A battery bay in the nose of a small foam aeroplane needs a lid that continues the body's shape and opens by hand; 3,000 are needed a year. Measured aft from the nose tip and up from the belly, the body's half width and top are 59.5 and 142 mm at 114, 71 and 158 at 174, and 76 and 170 at 254; the opening has an oval front at 76, a sill rising from 122 to 127 at 150 aft, level to 239, then a step up to a seat at 156 that ends at 287. In front, a plywood tongue 18 wide and 26 long, its top at height 116, is glued to the lid and hooks under the body's lip, whose edge is at 88; behind, a 12 mm wide plastic striker wraps the lid's rear edge under a 10 mm bolt that reaches forward to 280. Air can lift the lid with about 14 N.

The lid is cut from the body's own outer form, 0.4 mm clear of the opening at front and rear. EPO bead foam, steam-chest moulded, matches the body and takes knocks. It parts upward, and the core forms seat, hollow and striker notch together.

It is hollowed to a 3.2 mm skin, close to the 3 mm that still fills, because a lid carries little. The first 35 mm and the last 16 mm stay solid, where tongue and striker are fixed. At its middle, the oval front leaves an edge about 5 mm thick; following the sill until it met the top surface there would leave a feather edge. Round the sides the edge thins, to 1 mm at 114 aft, and from about 130 the sill does meet the surface, but at some 50 degrees: a wedge whose tip may fill a little round, not a feather.

A pad 18 x 19 mm reaches down to the tongue. Half the air load, 7 N, pulls on that glue with 7 / (18 x 19) = 0.02 MPa. It acts at the tongue's tip, 16.5 mm ahead of the pad's middle, and this bending adds 7 x 16.5 / (18 x 19² / 6) = 0.11 MPa at the pad's front edge. The sum, 0.13 MPa, is still less than half of the 0.3 MPa or so at which such foam tears. At the rear, a 12.4 mm notch takes the striker's ramp, and a recess 13 mm wide at its floor gives room for the bolt and a fingertip. Two short lugs hang below the sill.

The part in FreeCAD (millimetres):

```python
"""Canopy."""

import math
import FreeCAD as App
import Part
from FreeCAD import Vector

DRAFT = 1.5
HATCH_GAP = 0.4
SKIN = 3.2
FUSELAGE = [(0, 3, 82, 76, 2, 2), (4, 9, 88, 69, 2, 2), (16, 17.5, 96, 59, 2.1, 2.1), (37, 27.5, 107, 45, 2.1, 2.1),
            (69, 43, 124, 29, 2.2, 2.3), (114, 59.5, 142, 16, 2.4, 2.6), (174, 71, 158, 8, 2.7, 2.9),
            (254, 76, 170, 2, 2.8, 3.1), (344, 77, 176, 0, 2.9, 3.1), (444, 76, 176, 2, 3, 3.1),
            (544, 72, 171, 7, 3, 3.1), (644, 64, 160, 13, 2.9, 3.1), (734, 55, 147, 19, 2.8, 3),
            (824, 43, 133, 28, 2.6, 2.8), (914, 30, 117, 42, 2.4, 2.6), (990, 20, 103, 57, 2.3, 2.4),
            (1040, 13, 94, 68, 2.2, 2.2), (1065, 8, 88, 74, 2, 2), (1075, 3, 84, 79, 2, 2)]
WAIST = 0.48  # height of the widest line, as a share of the depth
SILL, CANOPY_SEAT, CANOPY_END = 127, 156, 287
CANOPY_SIDE = [(60, 121), (150, SILL), (239, SILL), (258, 164), (262, 220), (60, 220)]  # y, z
CANOPY_NOSE, CANOPY_OVAL = 76, (69, 164)
CANOPY_PLAN = [(55, 248), (39, CANOPY_END)]
CANOPY_MOUTH = [(11, 88), (24, 95), (34, 103), (44, 142), (50, 170), (50, 180)]
CANOPY_ROOM, CANOPY_LUG, LIP_UNDER = [(60, 111), (80, 240), (42, 256), (39, 271)], (47, 55, 205, 215), 117
TONGUE_W = 18
TONGUE_L = 26
TONGUE_LAP = 6
TONGUE_PLAY = 1
LATCH = App.Placement(Vector(0, CANOPY_END + HATCH_GAP, 174), App.Rotation(Vector(1, 0, 0), 3))
LATCH_H = 5.5
BOLT_OUT = 7
STRIKER_W, STRIKER_T, STRIKER_L, STRIKER_H, STRIKER_RAMP, STRIKER_LAP, STRIKER_PLAY = 12, 1.8, 8, 11.7, 22, 4, 0.3  # the ramp is an angle
FUZZY = 1e-7


def lean(angle):
    return math.tan(math.radians(angle))


def between(a, b, at):
    """The row that lies between rows a and b where their first number is at."""
    share = (at - a[0]) / (b[0] - a[0])
    return tuple(p + (q - p) * share for p, q in zip(a, b))


def rounded(points, radius=0.0):
    """A polygon with its sharper corners rounded."""
    corners = []
    for a, b, c in zip(points[-1:] + points, points, points[1:] + points[:1]):
        u, v = (b - a).normalize(), (c - b).normalize()
        turn = u.getAngle(v)
        if radius and turn > math.radians(20):
            reach = radius * math.tan(turn / 2)
            middle = b + (v - u).normalize() * (radius / math.cos(turn / 2) - radius)
            corners.append((b - u * reach, middle, b + v * reach))
        else:
            corners.append((b,))
    edges = []
    for corner, following in zip(corners, corners[1:] + corners[:1]):
        if len(corner) == 3:
            edges.append(Part.Arc(*corner).toShape())
        edges.append(Part.LineSegment(corner[-1], following[0]).toShape())
    return Part.Wire(edges)


def grown(outline, by):
    """A polygon with each side moved outward."""
    turn = math.copysign(1, sum(a[0] * b[1] - b[0] * a[1] for a, b in zip(outline, outline[1:] + outline[:1])))
    sides = [Vector(b[1] - a[1], a[0] - b[0], 0).normalize() * turn for a, b in zip(outline, outline[1:] + outline[:1])]
    moved = [Vector(p[0], p[1], 0) + (m + n) * (by / (1 + m.dot(n))) for p, m, n in zip(outline, sides[-1:] + sides, sides)]
    return [(p.x, p.y) for p in moved]


def prism(outline, axis, narrow, wide, radius=0.0, draft=DRAFT):
    """An outline of the other two coordinates, true at narrow and opening with draft toward wide."""
    put = {"x": lambda p, t: Vector(t, p[0], p[1]), "z": lambda p, t: Vector(p[0], p[1], t)}[axis]
    start = rounded([put(p, narrow) for p in outline], radius)
    if not draft:
        return Part.Face(start).extrude(put((0, 0), wide - narrow))
    more = abs(wide - narrow) * lean(draft)
    end = rounded([put(p, wide) for p in grown(outline, more)], radius and radius + more)
    return Part.makeLoft([start, end], True, True)


def oblong(a0, a1, b0, b1):
    return [(a0, b0), (a1, b0), (a1, b1), (a0, b1)]


def cuboid(x0, x1, y0, y1, z0, z1):
    return Part.makeBox(x1 - x0, y1 - y0, z1 - z0, Vector(x0, y0, z0))


def both_sides(plan):
    return [*plan, *[(-x, y) for x, y in reversed(plan)]]


def flipped(shape):
    return shape.mirror(Vector(0, 0, 0), Vector(1, 0, 0))


def spline(points, tangent):
    """A cubic spline that passes the points at 0, 1, 2... and has the same tangent at both ends."""
    last = len(points) - 1
    inner = list(points)
    for _ in range(40):
        inner[0] = (points[0] * 6 + tangent * 2 - inner[1] * 2) * 0.25
        for k in range(1, last):
            inner[k] = (points[k] * 6 - inner[k - 1] - inner[k + 1]) * 0.25
        inner[last] = (points[last] * 6 - tangent * 2 - inner[last - 1] * 2) * 0.25
    third = tangent * (1 / 3)
    poles = [points[0], points[0] + third, *inner[1:-1], points[-1] - third, points[-1]]
    curve = Part.BSplineCurve()
    curve.buildFromPolesMultsKnots(poles, [4] + [1] * (last - 1) + [4], [float(k) for k in range(last + 1)], False, 3)
    return curve.toShape()


def fuselage_section(row):
    y, w, top, bottom, above, below = row
    waist, points = bottom + WAIST * (top - bottom), []
    for k in range(17):
        across, up = math.sin(k * math.pi / 16), -math.cos(k * math.pi / 16)
        n, high = (above, top - waist) if up > 0 else (below, waist - bottom)
        r = (abs(across) ** n + abs(up) ** n) ** (-1 / n)
        points.append(Vector(w * r * across, y, waist + (high - w * r * across * lean(DRAFT)) * r * up))
    step = w * math.pi / 16
    ring = points + [Vector(-p.x, y, p.z) for p in points[-2::-1]]
    return Part.Wire([spline(ring, Vector(step, 0, 0))])


def hull(rows):
    """A smooth solid through the sections of the rows."""
    shape = Part.makeLoft([fuselage_section(row) for row in rows], True, False, False, 8)
    if shape.Volume < 0:
        shape.reverse()
    return shape


def fuselage():
    return hull(FUSELAGE)


def cabin(wall):
    """The room inside an even wall."""
    rows = []
    for before, row, after in zip(FUSELAGE, FUSELAGE[1:], FUSELAGE[2:]):
        slant = [wall * math.hypot(1, (after[n] - before[n]) / (after[0] - before[0])) for n in (1, 2, 3)]
        rows.append((row[0], row[1] - slant[0], row[2] - slant[1], row[3] + slant[2], *row[4:]))
    return hull(rows)


def canopy_form(gap):
    """The oval nose is let into the shell, which leaves the canopy a blunt edge."""
    wide, long = CANOPY_OVAL
    middle = CANOPY_NOSE + long
    oval = Part.Ellipse(Vector(0, middle + long - gap, 100), Vector(gap - wide, middle, 100), Vector(0, middle, 100))
    nose = Part.Face(Part.Wire([oval.toShape()])).extrude(Vector(0, 0, 130))
    front = CANOPY_SIDE[1][0]
    form = nose.fuse(cuboid(-120, 120, front, 2 * middle - front, 100, 230), FUZZY).removeSplitter()
    form = form.common(prism(CANOPY_SIDE, "x", -110, 110, 8, draft=0).translated(Vector(0, -gap, 0)), FUZZY)
    tail = prism(both_sides(CANOPY_PLAN), "z", CANOPY_SEAT, 220, 6, -1).translated(Vector(0, -gap, 0))
    return form.fuse(tail, FUZZY).removeSplitter().Solids[0]


def canopy_hollows():
    x0, _, y0, y1 = CANOPY_LUG
    room = cabin(SKIN).common(prism(both_sides(CANOPY_ROOM), "z", 200, SILL - 10, draft=0), FUZZY)
    return room.cut([cuboid(x0, 90, y0, y1, 0, 220), cuboid(-90, -x0, y0, y1, 0, 220)], FUZZY).Solids


def striker_side():
    """In the latch's frame: the lip that lies under the bolt, and the ramp below it."""
    edge, top, slope = STRIKER_LAP - BOLT_OUT, 0.1 - LATCH_H - STRIKER_PLAY, lean(STRIKER_RAMP)
    low, across = top - STRIKER_H, STRIKER_T * math.hypot(1, slope)

    def ramp(z):
        return edge - (top - 0.5 - z) * slope

    return [(edge - STRIKER_L, top), (edge, top), (edge, top - 0.5), (ramp(low), low), (ramp(low) - across, low),
            (ramp(top - STRIKER_T) - across, top - STRIKER_T), (edge - STRIKER_L, top - STRIKER_T)]


def striker_seat():
    """The notch for the striker's ramp, and the recess over it in which the bolt and a fingertip lie."""
    *_, foot, knee, front = striker_side()
    under = between(knee[::-1], foot[::-1], foot[1] - 2)[::-1]
    half = STRIKER_W / 2 + 0.2
    notch = prism([under, knee, (knee[0], knee[1] + 0.5), (2, knee[1] + 0.5), (2, under[1])], "x", -half, half, draft=0)
    recess = prism(oblong(-half - 0.3, half + 0.3, front[0] - 1, 10), "z", front[1], 10, 2, 8)
    return [notch.transformed(LATCH.toMatrix()), recess.transformed(LATCH.toMatrix())]


def canopy_lugs():
    x0, x1, y0, y1 = CANOPY_LUG
    lip = CANOPY_MOUTH[0][1] + 1
    lug = prism(oblong(x0 + 0.3, x1, y0 + 0.3, y1 - 0.3), "z", SILL - 6, SILL + 1)
    return [lug, flipped(lug), prism(oblong(-TONGUE_W / 2, TONGUE_W / 2, lip, lip + TONGUE_L - TONGUE_LAP - 1), "z", LIP_UNDER - TONGUE_PLAY, SILL + 1)]


def make_canopy():
    canopy = fuselage().common(canopy_form(HATCH_GAP), FUZZY)
    canopy = canopy.cut(canopy_hollows(), FUZZY)
    canopy = canopy.cut(striker_seat(), FUZZY)
    return canopy.fuse(canopy_lugs(), FUZZY).removeSplitter()


result = make_canopy()
Part.show(result)
```
